Small belt conveyor for teaching: the belt slides over a bed that is also the conveyor's only beam.

- Two rollers, 30 mm in diameter, have their axes 456 mm apart, level with the bed's middle. The belt is 59 mm wide and should leave the roller without a step.
- Plates that hold the rollers lie against both sides of the bed, 60 mm apart, and are shifted lengthwise to tension the belt.
- Plates, legs, feeder, sensor and terminals all fasten to the sides at mid-height with M5 nuts for 8 mm T-slots, at places that schools may change.
- Two pairs of legs carry it, 146 mm and 375 mm from the left roller's axis.
- A hand may press on the belt's end with 200 N.
- 300 a year.

Fastenings at mid-height that can move anywhere mean a continuous slot along each side, and a beam with continuous slots is a profile. I saw it from 6063-T6, round the edges of its ends and anodise it; it needs no other machining.

The section is 60 mm wide to fill the space between the plates, and 30 mm high like the rollers, so the belt runs straight from roller to bed. At 420 mm long, it ends 3 mm short of each roller. The plates have a few tenths of a millimetre of play in height on their screws: where a roller sits low, the belt would scrape over a sharp sawn edge. So the upper and lower edges of both ends have a radius of 1 mm.

The middle is hollow, 30.6 × 25 mm, which leaves 2.5 mm above and below and 2.5 mm behind each slot. That is enough: 200 N at the left roller, 146 mm beyond the nearest legs, bends the bed with 29 N m, and a section of about 88,000 mm⁴ sees 5 MPa.

The part in FreeCAD (millimetres):

```python
"""Conveyor bed. It lies along z, with y up; z = 0 is its left end, 18 mm from the left roller's axis."""

import FreeCAD as App
import Part
from FreeCAD import Vector


class SLOT:
    """Sizes of the T-slot."""

    mouth, lip, wide, upright = 8.2, 4, 20, 6.5
    floor, depth = 8, 12.2


class BELT:
    """Sizes and places of the conveyor."""

    left, right = -528, -72
    bed, end = (60, 30), 18


def tee_slot():
    """Slot 8, open toward +y at the origin."""
    s = SLOT
    side = [(s.mouth / 2, 1), (s.mouth / 2, -s.lip), (s.wide / 2, -s.lip), (s.wide / 2, -s.upright), (s.floor / 2, -s.depth)]
    points = [Vector(-x, y, 0) for x, y in side] + [Vector(x, y, 0) for x, y in side[::-1]]
    return Part.Face(Part.makePolygon(points + points[:1]))


BED_LENGTH = BELT.right - BELT.left - 2 * BELT.end

w, h = BELT.bed
bed = Part.makeBox(w, h, BED_LENGTH, Vector(-w / 2, -h / 2, 0))

for s in (1, -1):
    slot = tee_slot().extrude(Vector(0, 0, BED_LENGTH))
    slot.rotate(Vector(0, 0, 0), Vector(0, 0, 1), -90 * s)
    slot.translate(Vector(s * w / 2, 0, 0))
    bed = bed.cut(slot)

core_w, core_h = w - 2 * SLOT.depth - 5, h - 5
core = Part.makeBox(core_w, core_h, BED_LENGTH, Vector(-core_w / 2, -core_h / 2, 0))
core = core.makeFillet(2, [e for e in core.Edges if abs(e.CenterOfMass.z - BED_LENGTH / 2) < 1e-4])
bed = bed.cut(core)

# all round the underside and the top, as the belt slides over their ends
edges = [e for e in bed.Edges if abs(abs(e.CenterOfMass.y) - h / 2) < 1e-4]
result = bed.makeFillet(1, edges)
Part.show(result)
```
